A pulley holder in a gym's cable system is tied down by a short cable, and this part is the tie point under the holder. It is welded to the holder's flat steel back, 50 mm long and 31 mm wide. A D shackle hooks on below, with a 6 mm pin, 12 mm between its jaws and eyes of 6.5 mm radius; fingers must be able to turn it. The pull is 1.86 kN, straight down. Indoor use, one per machine, 2,000 a year.

Pull in one plane suits a flat plate, so I laser cut a triangle from 3 mm S235, which sits between the jaws with room to sway. Its top edge is 50 mm, the full length of the holder's back, which gives the longest weld.

The hole is 7 mm for the 6 mm pin and lies 17 mm below the back, so the shackle's eyes clear the holder by 10.5 mm. The tip is rounded to 10 mm about the hole, leaving 6.5 mm of steel round it. Two such strips carry 1,860 / (2 x 6.5 x 3) = 48 MPa, and the pin bears on its hole at 103 MPa. Both are well below yield, so thicker plate would gain nothing.

CAD program (CadQuery, mm):

```python
"""Anchor plate."""

import cadquery as cq

SQUARE = (50, 50, 2)
HALF = SQUARE[0] / 2
BRACKET = 3
SHACKLE = (6, 9, 30)
SHACKLE_PIN = 17

result = (
    cq.Workplane("XY")
    .polyline([(-HALF, 0), (0, -2 * SHACKLE_PIN), (HALF, 0)])
    .close()
    .extrude(BRACKET)
    .edges("|Z")
    .edges("<Y")
    .fillet(10)
    .cut(
        cq.Workplane("XY")
        .center(0, -SHACKLE_PIN)
        .circle((SHACKLE[0] + 1) / 2)
        .extrude(BRACKET)
    )
)
```
